Grass and air blow from a mower deck up to a catcher through this duct. The datum is the axis of two steel hooks behind the tractor's rear plate, where the duct hangs. They are 4 mm thick, 196 mm apart between centres, and take a 10 mm round bar. The plate leans forward by 14°, and its back lies 14 mm ahead of the datum. The plate's opening is 190 mm wide and 191 mm high, and its top edge lies 1 mm below the datum.

The deck's outlet is 151 mm wide outside. The rear end of its roof lies 570 mm ahead and 333 mm below the datum, and climbs rearward at 31°. The deck's top lies 450 mm below the datum, and its rear wall at least 574 mm ahead. The deck sinks up to 50 mm, and the duct must follow without opening a gap. Ahead of the plate, a frame rail stands 98 mm left of the duct's middle and a pulley 100 mm right. Closer still, some 380 mm ahead of the datum, are a bolt head on the rail, 93 mm left, and a lug of the transaxle, 89 mm right. The axle's housing, 52 mm thick, crosses under the duct, its axis 269 mm ahead of the datum and 401 mm below. The owner pulls the duct out rearward for cleaning. Wet grass; 20,000 a year.

Wet grass sticks to steps and rust, so the duct is one smooth PP moulding with 3 mm walls. Bolt head and lug limit its width; it passes the lug with 4 mm to spare. It is 164 × 150 mm outside at the deck and widens by 0.75° a side to 184 × 170 mm at the rear, where it just passes the plate's opening. The same taper releases the 762 mm long core and gives the clippings ever more room.

The front end goes over the outlet with at least 3.5 mm to spare on each side, and its ceiling rests on the outlet's roof. As the deck sinks 50 mm, the duct swings down by about 3.6° under its own weight, so the lap stays closed. Its floor then clears the axle's housing by just under 1 mm. That is too little: so long a moulding can bow by more, and would then lie on the housing with its ceiling off the outlet's roof. The floor's rear end must rise by 6 mm, while its front end stays where it is. The floor then clears the housing by over 3 mm, and floor and ceiling still give the core 0.5° a side. The lower front is cut away to clear the deck.

A 10 mm bead across the rear edge, 208 mm long, lies in the hooks and is the hinge. It is hollow, so that it cools evenly and doesn't sink.

The part in CadQuery (millimetres):

```python
"""Chute, drawn along its own axis: x runs from floor to ceiling, z toward the deck. The datum, the hooks' axis, is at BEAD_AT.

CHUTE, CHUTE_Y and DECK_TOP are in the tractor's axes: x forward from the rear axle, y to the left, z up from the lawn.
"""

from math import cos, radians, sin, sqrt, tan
import cadquery as cq

SKIN = 3  # wall of the mouldings
DECK_TOP = 180
CHUTE_Y = 62
CHUTE_W = 164
CHUTE = cq.Plane(
    origin=(330, CHUTE_Y, 222),
    xDir=(sin(radians(29)), 0, cos(radians(29))),
    normal=(cos(radians(29)), 0, -sin(radians(29))),
)
CHUTE_SECTION, CHUTE_ENDS, CHUTE_DRAFT, CHUTE_BEAD = (-96, 54), (-722, 40), 0.75, (10, CHUTE_W / 2 + 22)  # floor and ceiling; along its axis; the bead that it hangs by: diameter, half length

(floor, ceiling), (rear, front), (d, half) = CHUTE_SECTION, CHUTE_ENDS, CHUTE_BEAD
BEAD_AT = (ceiling - SKIN + (front - rear) * tan(radians(CHUTE_DRAFT)) + d / 2 + 0.3, 0, rear)


def oblong(length, width, r):
    return cq.Sketch().rect(length, width).vertices().fillet(r)


def duct(w):
    """The drafted duct, inset by w; it widens toward the rear."""
    length, width, r = ceiling - floor - 2 * w, CHUTE_W - 2 * w, 13 - w
    depth = front - rear + w
    grow = depth * tan(radians(CHUTE_DRAFT))
    return (
        cq.Workplane("XY", origin=((floor + ceiling) / 2, 0, front))
        .placeSketch(
            oblong(length, width, r),
            oblong(length + 2 * grow, width + 2 * grow, r + grow).moved(cq.Location(cq.Vector(0, 0, -depth))),
        )
        .loft(ruled=True)
    )


# Built along its own axis, z toward the deck. It hangs by the cored bead on its rear edge, rests on the deck's outlet, and pulls out rearward.
corners = [
    CHUTE.toLocalCoords(cq.Vector(x, CHUTE_Y, z))
    for x, z in [(296, DECK_TOP + 8), (296, 0), (500, 0), (500, DECK_TOP + 8)]
]
notch = cq.Workplane("XZ").polyline([(p.x, p.z) for p in corners]).close().extrude(600, both=True)  # clears the deck

bead = cq.Workplane("XZ", origin=BEAD_AT).circle(d / 2).extrude(half, both=True)

# the bead's core: round toward the deck, with flanks that open rearward
top_r, low_r, drop = d / 2 - 2.5, d / 2 - 2, d
lean = (low_r - top_r) / drop
flank = sqrt(1 - lean**2)
hollow = (
    cq.Workplane("XZ", origin=BEAD_AT)
    .moveTo(low_r * flank, low_r * lean - drop)
    .lineTo(top_r * flank, top_r * lean)
    .threePointArc((0, top_r), (-top_r * flank, top_r * lean))
    .lineTo(-low_r * flank, low_r * lean - drop)
    .close()
    .extrude(half - 2.5, both=True)
)

result = duct(0).cut(duct(SKIN)).cut(notch).union(bead).cut(hollow)
```
